This part spreads the load of a weight bench's single front leg on the floor and keeps the bench from tipping sideways. Datum is the foot's centre.

The leg's end stands on it, a flat oval 80 mm across the bench and 49 along it, centred 3 mm to the rear. A 5 mm rubber sole goes underneath and stops 2 mm inside the foot's edge. The rear soles touch the floor 1,100 mm behind and 326 mm off centre.

The bench weighs 401 N, acting 410 mm behind the datum at worst. A 1,275 N user may sit 85 mm in front of the datum and 150 mm off centre without tipping it. About 1,600 N then stands on the sole's side edge. Flat on the floor, the foot carries up to 3,000 N. We need 2,000 a year, for damp rubber floors.

Tipping sets the width. The tipping line runs from the sole's side edge to the rear sole. With the foot 220 mm wide, the sole reaches 108 mm off centre. The user then tips with 71 Nm and the bench resists with 75 Nm. With the sole's edge at 80 mm it would be 107 against 68, and the bench would go over.

The edge load bends the plate beside the leg: 1,600 × 68 = 109 Nm on a section 90 wide and 5 thick, which is 290 MPa. That calls for S355; 4 mm plate would reach about 450 MPa and yield.

It is a flat laser blank, 90 x 220 x 5, welded under the leg and powder-coated with it. The corners are cut by 30 mm and rounded at 10 mm.

The model, in OpenSCAD:

```openscad
// Front foot.

$fn = 96;

PLATE = 5;
FRONT_FOOT = [90, 220];
FOOT_CORNER = [30, 10];  // chamfer, fillet

module chamfered_rect(size, c) {
    hull() {
        square([size.x - 2 * c, size.y], center = true);
        square([size.x, size.y - 2 * c], center = true);
    }
}

linear_extrude(height = PLATE, center = true)
    offset(r = FOOT_CORNER[1])
        offset(delta = -FOOT_CORNER[1])
            chamfered_rect(FRONT_FOOT, FOOT_CORNER[0]);
```
